This box houses a spraying drone's flight and spray electronics. It hangs on a 4 mm plastic wall; datum is a point on the wall's face, x across, y up.

- Room: x ±108, y -59 to +57, depth 55 mm. A separate lid closes the open side and needs 13 mm of that.
- Wall: M4 clearance holes at x ±95, y 8 and -24; 18 mm cable holes at x ±78, y 28.
- Spray board: 176 x 40 mm, centre y -15, M3 holes at x ±28 and ±83, y 0.
- Flight board: 116 x 42 mm, centre y 29, on soft mounts with M3 screws at x ±52, y 14 and 44. It has a compass.
- Radio: behind the wall, its face 9 mm from the datum, centre x 12, y 37. It makes up to 15 W, which you must carry off through a 50 x 11 x 1 mm pad of 3 W/(m K). The wall has a 53.5 x 14.5 mm window there.

Six leads leave downward. Hosed daily. 20,000 a year.

Heat, shielding and a compass together point to aluminium. Die-cast A380 also gives posts and bosses for nothing extra.

The tray is 210 x 110 x 34 mm with 2.5 mm walls and 2° of draft. A hollow boss, 52 x 13 mm, reaches 8 mm through the window and stops 1 mm short of the radio, just what the pad fills. The pad's drop is 15 W x 0.001 m / (3 x 0.00055 m²) = 9 K, and the whole case then spreads the heat.

Posts 4.5 mm high carry both boards, the flight board on its soft mounts. Four more, tapped M4, take the screws that come through the wall. Corner columns hold the lid's screws and are cored from behind to avoid thick metal.

Two 18 mm ports match the wall's cable holes. Six 8 mm holes for grommets are drilled in the lower side, so leads leave downward and water drips off them. The flat rim takes a foam gasket. Behind, both ports and the twelve threaded holes run right through the floor, and it lies bare on the wall, so water that creeps in there would reach the boards. The ports and grommets are therefore potted round their leads with neutral-cure silicone of the alkoxy type, which doesn't attack copper as the oxime type can, and all twelve screws are set with thread locker, which fills their threads. The silicone goes in from the open side, after the last lead and before the lid, and cures for two days before the first hosing. To change a lead, it must be cut out.

The part in CadQuery (millimetres):

```python
"""Avionics case."""

from math import radians, tan
import cadquery as cq

DIE_DRAFT = 1.5
HEAT_GAP = 1
WALL_T = 4
POWER_STAND = 5
RADIO_X = 12
RADIO_Z = 596
RADIO_SINK = (52, 13)  # a boss of the avionics case reaches through the front wall and takes the radio's heat
CASE_Z = 559
CASE_W = 210
CASE_H = 110
CASE_DEPTH = 34
CASE_T = 2.5
CASE_STAND = 7
CASE_CORNERS = [(x, z) for x in (-98, 98) for z in (-48, 48)]
CASE_SCREWS = [(x, z) for x in (-95, 95) for z in (-24, 8)]
CASE_PORTS, PORT_D = [(-78, 28), (78, 28)], 18
GROMMET_X, GROMMET_DEPTH = (-75, -45, -15, 15, 45, 75), 12
SPRAY_Z = -15
SPRAY_SCREWS = [(x, 15) for x in (-83, -28, 28, 83)]
FLIGHT_Z = 29
FLIGHT_SCREWS = [(x, z) for x in (-52, 52) for z in (-15, 15)]
SIDES = (-1, 1)


def slope(angle):
    return tan(radians(angle))


def panel(width, height, corner):
    return cq.Sketch().rect(width, height).vertices().fillet(corner)


def peg(on, spots, diameter, length, draft=0):
    """Round bosses that narrow away from their plane."""
    return cq.Workplane(on).pushPoints(spots).circle(diameter / 2).extrude(length, taper=draft)


def pad(at, width, height, corner, length, draft):
    """A rounded block that hangs down from a point and narrows away from it."""
    x, y, z = at
    less = length * slope(draft)
    foot = panel(width, height, corner).moved(cq.Location((x, y, z)))
    head = panel(width - 2 * less, height - 2 * less, corner - less).moved(cq.Location((x, y, z - length)))
    return cq.Workplane("XY").placeSketch(head, foot).loft(ruled=True)


def board_screws():
    return [(x, SPRAY_Z + y) for x, y in SPRAY_SCREWS] + [(x, FLIGHT_Z + y) for x, y in FLIGHT_SCREWS]


drilled = True

rim = cq.Plane(origin=(0, 0, CASE_DEPTH), xDir=(1, 0, 0), normal=(0, 0, -1))
front = cq.Plane.XY()
floor = cq.Plane.XY(origin=(0, 0, CASE_T))
sink_y, reach = RADIO_Z - CASE_Z, WALL_T + POWER_STAND - HEAT_GAP

# the cavity leaves a screw post standing in each corner
cavity = pad((0, 0, CASE_DEPTH), CASE_W - 2 * CASE_T, CASE_H - 2 * CASE_T, 5.5, CASE_DEPTH - CASE_T, 2)
for x in SIDES:
    for y in SIDES:
        cavity = cavity.cut(pad((x * CASE_W / 2, y * CASE_H / 2, CASE_DEPTH), 23, 23, 4.5, CASE_DEPTH - 1, -2))

case = (
    pad((0, 0, CASE_DEPTH), CASE_W, CASE_H, 8, CASE_DEPTH, 2)
    .cut(cavity)
    .union(pad((RADIO_X, sink_y, 0), *RADIO_SINK, 4, reach, 3))
    .cut(pad((RADIO_X, sink_y, CASE_T), *(size - 2 * CASE_T for size in RADIO_SINK), 1.5, reach, 3))
    .cut(peg(rim, CASE_CORNERS, 3.9, 13, DIE_DRAFT))
    .cut(peg(front, CASE_CORNERS, 7.4, CASE_DEPTH - 16, 2))
)
for spots, d, size in ((CASE_SCREWS, 4, 8.5), (board_screws(), 3, 7)):
    case = case.union(peg(floor, spots, size, CASE_STAND - CASE_T, 3))
    case = case.cut(peg(front, spots, d, CASE_STAND))  # right through; thread locker seals the screws
case = case.cut(peg(front, CASE_PORTS, PORT_D, CASE_T, -3))  # potted with silicone round the leads, like the grommets
if drilled:
    grommet_plane = cq.Plane(
        origin=(0, -CASE_H / 2 + (CASE_DEPTH - GROMMET_DEPTH) * slope(2), GROMMET_DEPTH),
        xDir=(1, 0, 0),
        normal=(0, -1, -slope(2)),
    )
    case = case.cut(
        cq.Workplane(grommet_plane)
        .workplane(offset=-4)
        .pushPoints([(x, 0) for x in GROMMET_X])
        .circle(8 / 2)
        .extrude(5)
    )

result = case
```
